The electronics on the back of a prosthetic hand need a removable cover shaped like a hand. It reaches from a 43 mm round wrist plate to the knuckles and meets the palm's cover along a plane 2 mm palmward of the wrist's axis.

From that axis and the plate's face, the metal frame's back lies 10 mm up. It has 2.9 mm holes at 63 mm forward and 11 toward the thumb, 54.6 forward and 30.5 away from it, and 12 forward and 13 away. M2.5 screws pass through them into the palm's cover. The board's screw heads reach 14.5 mm up. Four fingers, 15.8 mm wide, turn 88 to 77.5 mm forward and 5 mm palmward, at +21, +1, -19 and -39 mm toward the thumb; the thumb's base, 14 mm in radius, turns about a line at +15, 9.75 mm palmward, through 95° from straight out at the side toward the palm. Leaning loads go into the frame. 120 a year.

Since the frame carries the load, this is only a skin. Its curves, windows and bosses would need a costly mould, which 120 a year do not repay, so it is printed in PA12 with a 1.6 mm wall.

Three 7 mm bosses stand on the frame's back. The screws therefore press plastic on metal and do not bend the skin. Their heads sink to 4 mm above the frame, in 5.2 mm holes.

Each finger gets a 16.4 mm window, 0.3 mm clear on each side, which leaves a 3.6 mm web between neighbours. The opening for the thumb follows its sweep with 0.6 mm of clearance. At the seam the edge stays 0.1 mm back from the dividing plane, so that the bosses seat before the two covers meet. A print can be 0.3 mm out, which is more than that, so both covers are tried on the frame together and their edges filed where they touch each other, until the bosses of both seat. A low ridge runs round the heel.

The model, in CadQuery:

```python
"""Back cover. The origin is where the wrist's axis meets the plate's face. Forward is -X, up to the hand's back is +Y, and +Z points toward the thumb."""

import math
import cadquery as cq

SWING_RANGE = 95
CENTRES = 11.05
FINGER_W = 12
BARREL_D = 10.2
BARREL_END = -11.2
TUBE_BACK = CENTRES + 6
BARREL_PALM = CENTRES - BARREL_D / 2
BLOCK_END = -19
BLOCK_PALM = -6.5
BLOCK_BACK = 4
INDEX_X, INDEX_Z, KNUCKLE_Y, FINGER_PITCH, STAGGER = -88, 21, -5, 20, 3.5
KNUCKLES = [(INDEX_X + k * STAGGER, INDEX_Z - k * FINGER_PITCH) for k in range(4)]
PLATE_PALM, PLATE_BACK = 7.3, 10
SWING_Y = PLATE_PALM - TUBE_BACK
SWING_Z = 15
BOOT_R = 14
COVER_WALL, KNUCKLE_WALL, COVER_SEAM, COVER_SEAT, BOSS_D = 1.6, 4.5, -2, 14, 7
COVER_SCREWS = [(-63, 11), (-54.6, -30.5), (-12, -13)]
PALM = [
    (0.2, -21.4, 21.4, -21.4, 21.4, (2, 2), 0),
    (10, -26, 24, -21, 21, (2.2, 2.2), 0),
    (22, -35, 27.5, -20.5, 20.5, (2.6, 2.6), 0),
    (33, -43, 29.5, -18.5, 20, (3, 3.5), 0),
    (42, -45.5, 30.5, -15.3, 19.5, (3.2, 6), 0),
    (60, -48.5, 31.5, -15, 18, (3.6, 7), 0),
    (76, -50, 31.5, -15, 16, (4, 7), 0),
    (96, -49.5, 31, -14.5, 14.5, (4, 6), 0),
]
PALM_FRONT = [(-8, -14), (-7.5, -7, 2), (2, -1, 4), (2, 13, 8), (-8, 24)]
WINDOW_W = 16.4
HEEL_RIDGE = [
    (33, -42, 28.5, -17.5, 19, (3, 3.5), 0),
    (37, -47, 30.8, -19, 20.6, (3.1, 4.6), 0),
    (41, -44, 29.5, -14.8, 18.6, (3.2, 5.7), 0),
]
CLEARANCE = {2: 2.4, 2.5: 2.9, 3: 3.4, 4: 4.5, 5: 5.5}
UP = (0, 1, 0)
BOOT_PLANE = cq.Plane((0, 0, 0), (-1, 0, 0), UP)


def section(x, y0, y1, z0, z1, n, mid):
    """The outline across X at x: y0 to y1 wide at height mid, z0 to z1 high. n: 2 an ellipse, 6 nearly square; (above, below)."""
    y, half, edges = (y0 + y1) / 2, (y1 - y0) / 2, []
    for high, power in zip((z1 - mid, z0 - mid), n):
        turns = [k * math.pi / 400 for k in range(401)]
        rise = [abs(math.sin(t)) ** (2 / power) if 0 < k < 400 else 0 for k, t in enumerate(turns)]
        fine = [
            cq.Vector(x, y + half * math.copysign(abs(math.cos(t)) ** (2 / power), math.cos(t)), mid + high * r)
            for t, r in zip(turns, rise)
        ]
        run = [0]
        for a, b in zip(fine, fine[1:]):
            run.append(run[-1] + (b - a).Length)
        points = [fine[0]]
        for k in range(1, 12):
            s = run[-1] * k / 12
            i = sum(r <= s for r in run) - 1
            points.append(fine[i] + (fine[i + 1] - fine[i]) * ((s - run[i]) / (run[i + 1] - run[i])))
        points.append(fine[-1])
        ways = [cq.Vector(0, 0, way * high).normalized() * (run[-1] / 12) for way in (1, -1)]
        edges.append(cq.Edge.makeSpline(points, tangents=ways, parameters=list(range(13)), scale=False))
    return cq.Wire.assembleEdges(edges)


def even(rows, count=22):
    """Rows at even steps, on curves that pass through the given ones and never overshoot them."""
    flat = [(*r[:5], *r[5], r[6]) for r in rows]
    steps = [
        math.hypot(b[0] - a[0], max(abs(v - u) for u, v in zip(a[1:5], b[1:5])))
        for a, b in zip(flat, flat[1:])
    ]
    rates = [[(v - u) / h for u, v in zip(a, b)] for a, b, h in zip(flat, flat[1:], steps)]
    slopes = [
        rates[0],
        *([2 * p * q / (p + q) if p * q > 0 else 0 for p, q in zip(a, b)] for a, b in zip(rates, rates[1:])),
        rates[-1],
    ]
    out = []
    for i in range(count):
        s, k = i * sum(steps) / (count - 1), 0
        while k < len(steps) - 1 and s > steps[k]:
            s, k = s - steps[k], k + 1
        t, h = s / steps[k], steps[k]
        r = [
            (1 + 2 * t) * (1 - t) ** 2 * a
            + t * (1 - t) ** 2 * h * p
            + t * t * (3 - 2 * t) * b
            + t * t * (t - 1) * h * q
            for a, b, p, q in zip(flat[k], flat[k + 1], slopes[k], slopes[k + 1])
        ]
        out.append((*r[:5], (r[5], r[6]), r[7]))
    return out


def body(rows, wall=0):
    """A smooth solid along X through rows. With wall: the room inside, which runs past the open ends."""
    if wall:
        near = [(rows[max(k - 1, 0)], rows[min(k + 1, len(rows) - 1)]) for k in range(len(rows))]
        rows = [
            (
                r[0],
                *(
                    r[i] + wall * math.hypot(1, (b[i] - a[i]) / (b[0] - a[0])) * (1 if i % 2 else -1)
                    for i in range(1, 5)
                ),
                *r[5:],
            )
            for r, (a, b) in zip(rows, near)
        ]
        rows[0] = (rows[0][0] - 1, *rows[0][1:])
        rows[-1] = (rows[-1][0] + 1, *rows[-1][1:])
    place = cq.Location(BOOT_PLANE)
    return cq.Workplane(obj=cq.Solid.makeLoft([section(*r).moved(place) for r in even(rows)]))


def polar(radius, angle):
    return radius * math.cos(math.radians(angle)), radius * math.sin(math.radians(angle))


def block(x0, x1, y0, y1, z0, z1):
    return cq.Workplane("XY", origin=(x0, y0, z0)).box(x1 - x0, y1 - y0, z1 - z0, centered=False)


def knuckle_line(along, z):
    """X of the slanted row of knuckles at z, moved toward the fingertips by along."""
    return INDEX_X - along + (INDEX_Z - z) * STAGGER / FINGER_PITCH


def palm_body(wall=0):
    """The hand's skin, or the room inside it, up to the row of knuckles."""
    slant = cq.Vector(-STAGGER, 0, FINGER_PITCH).normalized()
    start = cq.Plane(
        (knuckle_line(-KNUCKLE_WALL * bool(wall), INDEX_Z), KNUCKLE_Y, INDEX_Z), (-1, 0, 0), (0, 0, -1)
    )
    corners = [*PALM_FRONT, (30, 24), (30, -14)]
    face = cq.Face.makeFromWires(cq.Wire.makePolygon([cq.Vector(c[0], c[1], 0) for c in corners], close=True))
    for x, y, radius in (c for c in corners if len(c) > 2):
        corner = min(face.Vertices(), key=lambda v: math.hypot(v.X - x, v.Y - y))
        face = face.fillet2D(radius, [corner])
    face = face.moved(cq.Location(start)).translate(slant * -90)
    front = cq.Solid.extrudeLinear(face, slant * 180)
    return body(PALM, wall).cut(cq.Workplane(obj=front))


def thumb_way(x0, x1, radius):
    """The room that the thumb's base sweeps."""
    far = [(SWING_Y + y, SWING_Z + z) for y, z in (polar(50, 90 + a) for a in (0, SWING_RANGE))]
    return (
        cq.Workplane("YZ", origin=(x0, 0, 0))
        .polyline([(SWING_Y, SWING_Z), *far])
        .close()
        .offset2D(radius)
        .extrude(x1 - x0)
    )


def palm_shell():
    shell = (
        palm_body()
        .union(body(HEEL_RIDGE))
        .cut(palm_body(COVER_WALL))
        .cut(thumb_way(-43.5, 1, BOOT_R + 0.6))
        .cut(thumb_way(-53.5, -43, 8.8))
    )
    for x, z in KNUCKLES:
        window = block(x - 20, x + 7, KNUCKLE_Y - 12, KNUCKLE_Y + 24, z - WINDOW_W / 2, z + WINDOW_W / 2)
        barrel_y = KNUCKLE_Y + BARREL_PALM
        barrel = (
            block(x, x - BARREL_END - 1, barrel_y, barrel_y + 20, z - FINGER_W / 2, z + FINGER_W / 2)
            .edges("|Y")
            .fillet(3)
        )
        finger_block = block(
            x,
            x - BLOCK_END + 0.3,
            KNUCKLE_Y + BLOCK_PALM - 0.3,
            KNUCKLE_Y + BLOCK_BACK,
            z - FINGER_W / 2 - 0.3,
            z + FINGER_W / 2 + 0.3,
        )
        shell = shell.cut(window).cut(barrel).cut(finger_block)
    return shell


def cover_bosses(y0, y1):
    return (
        cq.Workplane("XZ", origin=(0, y0, 0))
        .pushPoints(COVER_SCREWS)
        .circle(BOSS_D / 2)
        .extrude(y0 - y1)
        .intersect(palm_body(COVER_WALL / 2))
    )


part = (
    palm_shell()
    .intersect(block(-110, 10, COVER_SEAM + 0.1, COVER_SEAM + 30.1, -60, 40))
    .union(cover_bosses(PLATE_BACK, 25))
)
part = (
    part.copyWorkplane(cq.Workplane("ZX", origin=(0, 24, 0)))
    .pushPoints([(z, x) for x, z in COVER_SCREWS])
    .cboreHole(CLEARANCE[2.5], 5.2, 24 - COVER_SEAT, 24 - PLATE_BACK + 1)
)

result = part
```
